Four of these carry the motors of a racing quadcopter, 12,000 a year; x runs in mm from the motor's axis toward the body and z from the body's seat. The motor's Ø27.9 foot, 3.6 thick, stands at z 9.4 on M3 screws at 16 and 19 mm diagonals, with its rotor turning from z 14.5 up, its shaft and a Ø7 clip turning below the foot down to z 7.4, and three 1.6 mm wires leading down to a controller board 13.8 wide (11.6 between the body's screws, 15.8 beyond x 70), x 18.5 to 77.3, z 3.4 to 5, whose 11.5 × 5.2 plug faces the body at x 79. The body takes the root in a 24.8 wide opening from x 55, with M3 screws at (67, ±9) and a cover pressing at z 13, while a flat tray closes the underside at z 1.3 and enters the motor's seat with 8.3 mm spigots on the 19 mm screw pair, and the root with two keys, 3 mm high, between the body's screws and the end wall; a hand may push the motor down with 100 N.

The push gives 100 N × 55 mm = 5.5 N m at the body's edge. I make the arm a deep channel, open below, which the tray turns into a box. The flanges are 11.6 mm apart, so each carries 470 N, about 15 MPa on average in the 1.5 mm top.

Glass-filled nylon, PA6-GF30, is stiff enough and injection moulds in one open-and-shut stroke. The side walls grow from 1.5 mm at the neck to about 2.7 mm at the body's edge, following the moment.

A cup with a 29 mm bore surrounds the motor's foot and ends at z 13.6, 0.9 mm below the rotor. Its seat is 2.7 mm thick, with a slot through which the wires drop and pass under the cup's wall, out of sight.

The root is 24.4 mm wide with 0.8 mm lead-ins. Two tubes let the body screws clamp it without crushing the channel. Ribs above the board leave it 0.2 mm of float, so the plug can find its socket. The mould fills from the cup, so that the fibres lie along the arm.

The part in FreeCAD (millimetres):

```python
"""Arm. The body's seat lies at z = 22 here."""

import math
import FreeCAD as App
import Part
from FreeCAD import Vector

WALL, DRAFT, SHUT_DRAFT = 1.5, 1.5, 3
CORNER_R = 0.7
M3_CLEAR = 3.4
RIM_Z = 35
ARM_SPLIT_Z = 23.3
ARM_TOP_Z = RIM_Z
ARM_SIDE = [(6, 13.7), (35, 9.1), (58.5, 11.6)]
ARM_INSIDE = [(6, 12), (35, 7.6), (61, 9)]  # the walls thicken toward the root, where the bending is greatest
ARM_EDGE_R = 1.8
ROOT_FROM = 56.5
ROOT_TO = 79
ROOT_HALF = 12.2
ROOT_LEAD_IN = 0.8
CUP_R, CUP_BORE_R, CUP_RIM_Z, MOTOR_Z = 16.2, 14.5, 35.6, 31.4
ARM_SCREWS, ARM_TUBE_D = [(67, -9), (67, 9)], 6
MOTOR_SCREWS = [(r * math.cos(math.radians(a)), r * math.sin(math.radians(a))) for r, a in ((8, 45), (9.5, 135), (8, 225), (9.5, 315))]  # 16 x 19 motor foot
TRAY_SCREWS = MOTOR_SCREWS[1::2]  # these two hold the tray as well
MOTOR_SCREW_Z, SHAFT_CLEAR, WIRE_SLOT, WIRE_SLOT_W = MOTOR_Z - 2.7, 8, (7.5, 13), 6.4
SPIGOT_D = 8.4
SPIGOT_H = 1.2
ESC_HALF = 6.9
ESC_RESTS = (22, 59.5)
ESC_FLOAT = 0.2
PHASE_PITCH = 3.6
RIB = 1.1
BOARD_Z = 25.4
BOARD_T = 1.6
BOARD_TOP_Z = BOARD_Z + BOARD_T
PLUG_W = 11.5
PLUG_H = 5.2


def tan(degrees):
    return math.tan(math.radians(degrees))


def polygon(points, z):
    """A closed wire through these points at height z."""
    corners = [Vector(x, y, z) for x, y in points]
    return Part.makePolygon(corners + corners[:1])


def block(x0, x1, y0, y1, z0, z1, draft=DRAFT):
    """A block with these sizes at z0, which narrows toward z1."""
    lean = abs(z1 - z0) * tan(draft)
    (x0, x1), (y0, y1) = sorted((x0, x1)), sorted((y0, y1))
    wires = []
    for z, less in ((z0, 0), (z1, lean)):
        a, b, c, d = x0 + less, x1 - less, y0 + less, y1 - less
        wires.append(polygon([(a, c), (b, c), (b, d), (a, d)], z))
    return Part.makeLoft(wires, True, True)


def post(x, y, d, z0, z1, draft=1.0):
    """A round post of diameter d at z0, which narrows toward z1."""
    height = z1 - z0
    if draft:
        return Part.makeCone(d / 2, d / 2 - height * tan(draft), height, Vector(x, y, z0))
    return Part.makeCylinder(d / 2, height, Vector(x, y, z0))


def level(edges, z):
    """The edges that lie flat at this height."""
    def height(edge, f):
        first, last = edge.ParameterRange
        return edge.valueAt(first + f * (last - first)).z
    return [e for e in edges if all(abs(height(e, f) - z) < 0.01 for f in (0, 0.4, 1))]


def arm_outline(side, z, less):
    """The outline of the waisted beam at height z, moved inward by less."""
    circle = Part.Circle(*[Vector(x, y, 0) for x, y in side])
    centre, radius = circle.Center, circle.Radius + less
    xs = (side[0][0] + less, side[1][0], side[2][0] - less)
    (x0, y0), (x1, y1), (x2, y2) = [(x, centre.y - math.sqrt(radius ** 2 - (x - centre.x) ** 2)) for x in xs]
    return Part.Wire([
        Part.Arc(Vector(x0, -y0, z), Vector(x1, -y1, z), Vector(x2, -y2, z)).toShape(),
        Part.LineSegment(Vector(x2, -y2, z), Vector(x2, y2, z)).toShape(),
        Part.Arc(Vector(x2, y2, z), Vector(x1, y1, z), Vector(x0, y0, z)).toShape(),
        Part.LineSegment(Vector(x0, y0, z), Vector(x0, -y0, z)).toShape(),
    ])


def arm_bar(side, z0, z1, edge=0.0):
    """The waisted beam, drafted from z0 toward z1 and rounded there."""
    lean = (z1 - z0) * tan(DRAFT)
    bar = Part.makeLoft([arm_outline(side, z0, 0), arm_outline(side, z1, lean)], True, True)
    if edge:
        bar = bar.makeFillet(edge, sorted(level(bar.Edges, z1), key=lambda e: e.Length)[-2:])
    return bar


def arm_root(z1):
    """The end that slides into the chassis: it widens gently out of the beam, and has a lead-in."""
    turn = math.degrees(math.atan2(1.4, 3))
    wires = []
    for z, less in ((ARM_SPLIT_Z, 0), (z1, (z1 - ARM_SPLIT_Z) * tan(1))):
        half = [
            (ROOT_FROM + less, ROOT_HALF - 1.4 - less * tan(45 - turn / 2)),
            (ROOT_FROM + 3 + less * tan(turn / 2), ROOT_HALF - less),
            (ROOT_TO - ROOT_LEAD_IN - less * tan(22.5), ROOT_HALF - less),
            (ROOT_TO - less, ROOT_HALF - ROOT_LEAD_IN - less * tan(22.5)),
        ]
        wires.append(polygon([(x, -y) for x, y in half] + half[::-1], z))
    return Part.makeLoft(wires, True, True)


def arm_skin():
    cup = post(0, 0, 2 * CUP_R, ARM_SPLIT_Z, CUP_RIM_Z)
    cup = cup.makeFillet(0.5, level(cup.Edges, CUP_RIM_Z))
    bar = arm_bar(ARM_SIDE, ARM_SPLIT_Z, ARM_TOP_Z, ARM_EDGE_R)
    skin = cup.fuse(bar).removeSplitter().fuse(arm_root(ARM_TOP_Z)).removeSplitter()
    bore = post(0, 0, 2 * CUP_BORE_R, MOTOR_Z, CUP_RIM_Z + 1, -1)
    bore = bore.makeFillet(CORNER_R, level(bore.Edges, MOTOR_Z))
    return skin.cut(bore)


def arm_room():
    room = arm_bar(ARM_INSIDE, ARM_SPLIT_Z, ARM_TOP_Z - WALL)
    room = room.cut(post(0, 0, 2 * CUP_R - 0.4, ARM_SPLIT_Z, CUP_RIM_Z, -0.6))
    room = room.fuse(block(ARM_INSIDE[2][0] - 0.6, ROOT_TO - WALL, WALL - ROOT_HALF, ROOT_HALF - WALL, ARM_SPLIT_Z, ARM_TOP_Z - WALL, 1)).removeSplitter()
    for x, y in ARM_SCREWS:
        room = room.cut(post(x, y, ARM_TUBE_D, ARM_SPLIT_Z, RIM_Z, -0.6))
    room = room.makeFillet(CORNER_R, level(room.Edges, ARM_TOP_Z - WALL))
    for side in (1, -1):
        for x in ESC_RESTS:  # ribs over the speed controller, which floats enough for its plug to find the socket
            room = room.cut(block(x - RIB / 2, x + RIB / 2, side * (ESC_HALF - 0.9), side * ROOT_HALF, BOARD_TOP_Z + ESC_FLOAT, RIM_Z, -1))
    pad = post(0, 0, 2 * (CUP_R - WALL), ARM_SPLIT_Z, MOTOR_SCREW_Z)
    pad = pad.makeFillet(CORNER_R, level(pad.Edges, MOTOR_SCREW_Z))
    parts = [pad]
    parts += [post(x, y, M3_CLEAR + 0.2, ARM_SPLIT_Z, RIM_Z, 0.6) for x, y in ARM_SCREWS]
    parts += [post(x, y, M3_CLEAR, MOTOR_SCREW_Z, MOTOR_Z, 0) for x, y in MOTOR_SCREWS]
    parts += [post(x, y, SPIGOT_D, MOTOR_SCREW_Z, MOTOR_SCREW_Z + SPIGOT_H) for x, y in TRAY_SCREWS]
    parts.append(post(0, 0, SHAFT_CLEAR, MOTOR_SCREW_Z, MOTOR_Z))
    parts.append(block(*WIRE_SLOT, -WIRE_SLOT_W / 2, WIRE_SLOT_W / 2, MOTOR_SCREW_Z, MOTOR_Z))  # the phase wires drop through the pad and pass under the cup's wall
    parts.append(block(WIRE_SLOT[1], CUP_R + 1, -PHASE_PITCH - 1, PHASE_PITCH + 1, ARM_SPLIT_Z, BOARD_TOP_Z + 0.5, SHUT_DRAFT))
    parts.append(block(ROOT_TO - 3, ROOT_TO + 1.5, -PLUG_W / 2 - 0.7, PLUG_W / 2 + 0.7, ARM_SPLIT_Z, BOARD_TOP_Z + PLUG_H + 2 * ESC_FLOAT, SHUT_DRAFT))
    return room.multiFuse(parts)


result = arm_skin().cut(arm_room())
Part.show(result)
```
